A blow-moulded HDPE spray tank ends at the bottom in a plain stub, 44 mm outside with a 3 mm wall. The tank needs a threaded end there, so that a pump unit of about 0.8 kg can be removed by hand for cleaning. The pump's ring nut has a 44 × 3 mm thread. A rubber washer, 40 mm across, seals against the end face, and a filter thimble 27 mm across on that washer reaches up through the opening into the tank. The liquid stands about half a metre deep, and landings double the pump's weight. The joint carries pesticides and fertiliser and must never drip. One per tank, 2,000 a year.

Cutting the thread into the stub itself would leave too little: a thread 1.6 mm deep in a 3 mm wall leaves 1.4 mm. I make a separate ring with a 5 mm wall, which keeps 3.4 mm under the thread, and weld it to the stub on a hot plate. It has to be HDPE, like the tank, for the weld to hold.

The ring is 44 mm outside, 34 mm in bore and 16 mm long. The bore clears the thimble by 3.5 mm all round. The end face is flat and gives the washer a sealing band 3 mm wide. A 1 mm chamfer outside it starts the nut. The weld covers the stub's whole end, 386 mm², against about 16 N of pump weight in a landing.

The part is round throughout, so it is turned from hollow bar. That gives a clean thread and sealing face with no mould parting line across either.

CAD program (CadQuery, mm):

```python
"""Outlet spud, drawn upside down: the sealing face is on top at z = 0 and the end welded to the tank's stub is at z = -16."""

import cadquery as cq

OUTLET_D = 44
SPUD_L = 16
SPUD_WALL = 5

result = (
    cq.Workplane("XY")
    .circle(OUTLET_D / 2)
    .extrude(-SPUD_L)
    .faces(">Z")
    .edges()
    .chamfer(1)
    .faces(">Z")
    .workplane()
    .hole(OUTLET_D - 2 * SPUD_WALL)
)
```
